On top of a tilting camera, a memory card and a reset button need a lid that the owner opens with a fingernail and can't lose.

Datum: the tilt axis at the camera's middle; x left, y back, z up. The camera's face is a ball of 42.5 mm radius, which passes under the head's edge with a gap of 0.6 mm. The recess for the lid is 24.9 mm wide and runs from y -23.75 to -11.85, with 2.65 mm corners. Its floor is a ball of 41.4 mm. In the floor are 2 mm holes at (±7.5, -21.2), one of them over the reset button, and a 2.2 mm hole at (9, -15.5) through a wall 1.7 mm thick. A finger dish of 8 mm radius is centred at (0, -21.9, 42.2), and the card's edge stands in it up to z 36.2, at y -19 to -18.

Expect dust, hair and weekly use. One a robot, 50,000 a year.

The lid passes under the head's edge as the camera tilts up, so it must lie flush. Its skin is 1.1 mm thick, follows the 42.5 mm ball and has 0.15 mm of play all round. TPE lets it bend open and still return to shape.

Two short pegs, 0.15 mm tight in the 2 mm holes, hold it shut; their grip is to be tested. A 2 mm tether ends in a 3 mm barb, which squeezes through the 2.2 mm hole and then stays behind it. It has over 6 mm of slack, enough to lift the lid and turn it aside.

A notch of 9.6 x 1.8 mm lets a nail reach under the skin. Since the notch opens into the finger dish, a small lip behind it closes the way to the card. A ring sunk 0.4 mm marks the reset button, and a dent shows where to press. The mould parts through the middle of the skin, and the barb strips off.

CAD program (FreeCAD, mm):

```python
"""Port flap."""

import FreeCAD as App
import Part
from FreeCAD import Vector

FACE_R = 42.5
FLAP_W, FLAP_FRONT, FLAP_BACK, FLAP_R, FLAP_T = 24.6, -23.6, -12, 2.5, 1.1
FINGER_DISH = (0, -21.9, 42.2)
FINGER_DISH_R = 8
RESET_X, RESET_Y, RESET_D = 7.5, -21.2, 2  # the pin hole over the reset button; it and its twin take the flap's pegs
TETHER_AT = (9, -15.5)
TETHER_D = 2
BARB_D = 3
BARB_Z = 29
CAMERA_Y, CAMERA_T = -20.5, 1.2
Z = Vector(0, 0, 1)


def turned(rows, at=(0, 0, 0)):
    """A solid of revolution from rows of radius and height."""
    points = [(0, rows[0][1]), *rows, (0, rows[-1][1]), (0, rows[0][1])]
    profile = Part.makePolygon([Vector(at) + Vector(r, 0, h) for r, h in points])
    return Part.Face(profile).revolve(Vector(at), Z, 360)


def ellipse(x, y, x_radius, y_radius):
    edge = Part.Ellipse(Vector(x, y, 30), x_radius, y_radius).toShape()
    return Part.Face(Part.Wire([edge])).extrude(Z * 15)


def flap_outline():
    box = Part.makeBox(FLAP_W, FLAP_BACK - FLAP_FRONT, 40, Vector(-FLAP_W / 2, FLAP_FRONT, 27))
    return box.makeFillet(FLAP_R, [e for e in box.Edges if e.BoundBox.ZLength > 39])


pegs = [Part.makeCylinder((RESET_D + 0.15) / 2, 10, Vector(side * RESET_X, RESET_Y, 30)) for side in (1, -1)]  # about 4 N each
lip = Part.makeBox(12, CAMERA_T - 0.4, 10, Vector(-6, CAMERA_Y + 0.3, 30))
lip = lip.common(Part.makeSphere(FINGER_DISH_R, Vector(*FINGER_DISH)))  # closes the dish between notch and card

flap = Part.makeSphere(FACE_R).common(flap_outline())
peg_ends = Part.makeSphere(FACE_R - FLAP_T - 1.1)
inside = Part.makeSphere(FACE_R - FLAP_T).cut([lip] + [p.cut(peg_ends) for p in pegs])
flap = flap.cut(inside)

tether = turned([(0.5, BARB_Z - 4.5), (TETHER_D / 2, BARB_Z - 2), (BARB_D / 2, BARB_Z - 0.4), (BARB_D / 2, BARB_Z), (TETHER_D / 2, BARB_Z), (TETHER_D / 2, 37.9)], (*TETHER_AT, 0))
flap = flap.fuse(tether).removeSplitter()

flap = flap.cut(ellipse(0.4, -21.8, 4.8, 0.9))  # notch through which a nail reaches under the flap

dent = ellipse(-3, -17.6, 6, 1.9)  # thumb dent

# ring that marks the reset button under the flap, with its tail
ring_at = Vector(8.4, -19, 30)
corners = [(-0.9, 1.3), (0.9, 1.3), (2.2, 4.8), (-1.2, 4.8), (-0.9, 1.3)]
tail = Part.Face(Part.makePolygon([ring_at + Vector(x, y, 0) for x, y in corners])).extrude(Z * 15)
ring = Part.makeCylinder(2, 15, ring_at).fuse(tail).removeSplitter()
ring = ring.cut(Part.makeCylinder(1.3, 15, ring_at))

marks = [m.cut(Part.makeSphere(FACE_R - 0.4)) for m in (dent, ring)]
flap = flap.cut(marks)

result = flap.removeSplitter()
Part.show(result)
```
